- Drives the output wheel of a servo, the most heavily loaded mesh in it.
- Output wheel: 42 teeth, module 0.4, 20°, profile shift −0.11, hard-anodised aluminium, axes 11.15 mm apart. Ratio 42:13.
- Heights from the pinion's lower end: output wheel 0 to 4.5 mm; the wheel that drives this pinion, and must turn with it, 4.8 to 7.3 mm; fixed thrust face 7.5 mm. The lower end rests on another pinion, of brass, which turns faster on the same pin.
- Torque 0.48 N m at stall for seconds, a quarter of that for long; about 190 rpm.
- Runs greased on a hardened 2 mm pin.
- The servo has little mass to spare.
- 50,000 a year.

Stall puts 0.48/0.00264 = 182 N on the teeth. Over the 4.5 mm face, with a form factor of 0.3, the roots see 182/(4.5 × 0.4 × 0.3) ≈ 335 MPa. Brass yields near 300, so it is out. Aluminium 7075-T6 yields near 500 at about a third of steel's mass. A hard-anodised coat protects the flanks, and the teeth are hobbed thinner to leave room for it.

A profile shift of +0.5 thickens the 13 teeth at their roots and leaves 1.3 mm of metal round the bore. The bore is reamed to 2.055 mm before anodising, because the coat closes it by 0.025 mm. It ends at 2.03 mm, with 0.03 mm of play on the pin. Reamed to 2.03 mm, it would keep only 0.005 mm.

The full teeth are 4.8 mm long. Above them they run on for 2.55 mm, turned down from 6.4 to 5.6 mm, and press into a toothed hole in the driving wheel. The step stops the wheel at its height. The end stands 0.05 mm proud of the wheel, so the pinion takes the thrust, with 0.15 mm of end play as cut and 0.125 mm once both its ends are coated.

The press seat has no room for the coat. As cut, the hole is 0.04 mm tight on the tips and has no play on the flanks. The wheel is hard-anodised too, and with both parts coated first the tips would be 0.09 mm tight and the flanks 0.05 mm, which would crack the coat or stop the wheel short of the step. So the two are pressed together bare, then anodised as one and rinsed well. The wheel's designer is asked to leave the wheel uncoated until then. The bore is reamed between the two steps, because pressing closes it a little.

The part in FreeCAD (millimetres):

```python
"""Third pinion."""

import FreeCAD as App
import Part
from FreeCAD import Vector
from math import acos, cos, pi, radians, sin, tan

pressure_angle, backlash, tip_cut = 20, 0.02, 0.04  # each finished tooth is thinned by backlash, and each gear topped by tip_cut
anodise = 0.025  # hard coat of the aluminium gears; half of it grows outward
second_pinion_z, second_pinion_face = 31.6, 2.85
third_wheel_z = 31.9
module, teeth, shift, face = 0.4, 13, 0.5, 4.8
train_z = second_pinion_z + second_pinion_face
third_seat_d = 5.6  # pressed bare into the wheel, then anodised with it
pin_d = 2
pin_play = 0.03

tip_d = module * (teeth + 2 + 2 * shift) - tip_cut
root_d = module * (teeth - 2.5 + 2 * shift)


def at_angle(r, angle, z):
    return Vector(r * cos(angle), r * sin(angle), z)


def thinning():
    """How much thinner a tooth is cut: its backlash, and what the coat adds to its two flanks."""
    return round(backlash + anodise / cos(radians(pressure_angle)), 3)


def spline(points):
    curve = Part.BSplineCurve()
    curve.interpolate(points)
    return curve.toShape()


def tooth_outline(outside, z=0):
    """Involute teeth between two diameters, a tooth on +X."""
    alpha, thin = radians(pressure_angle), thinning()
    base = module * teeth / 2 * cos(alpha)
    tip, root = outside / 2, root_d / 2

    def half_tooth(r):
        roll = acos(min(base / r, 1))
        return (pi / 2 + 2 * shift * tan(alpha) - thin / module) / teeth + tan(alpha) - alpha - tan(roll) + roll

    # the involute starts at the base circle, with a radial line down to the root
    radii = [base + (tip - base) * k for k in (0, 0.3, 0.65, 1)]
    edges = []
    for k in range(teeth):
        mid, step = 2 * pi * k / teeth, 2 * pi / teeth
        rise, fall = [[at_angle(r, mid + side * half_tooth(r), z) for r in radii] for side in (-1, 1)]
        gap = [at_angle(root, mid + a, z) for a in (half_tooth(root), step / 2, step - half_tooth(root))]
        edges += [
            Part.LineSegment(at_angle(root, mid - half_tooth(root), z), rise[0]).toShape(),
            spline(rise),
            Part.Arc(rise[-1], at_angle(tip, mid, z), fall[-1]).toShape(),
            spline(fall[::-1]),
            Part.LineSegment(fall[0], gap[0]).toShape(),
            Part.Arc(*gap).toShape(),
        ]
    return Part.Face(Part.Wire(edges))


third_seat_l = train_z - third_wheel_z

pinion = tooth_outline(tip_d).extrude(Vector(0, 0, face))
seat = tooth_outline(third_seat_d, face).extrude(Vector(0, 0, third_seat_l))
pinion = pinion.fuse(seat).removeSplitter()
bore = Part.makeCylinder((pin_d + pin_play + anodise) / 2, 4 * face, Vector(0, 0, -2 * face))
pinion = pinion.cut(bore)  # as reamed; the coat closes it to the pin's play

result = pinion
Part.show(result)
```
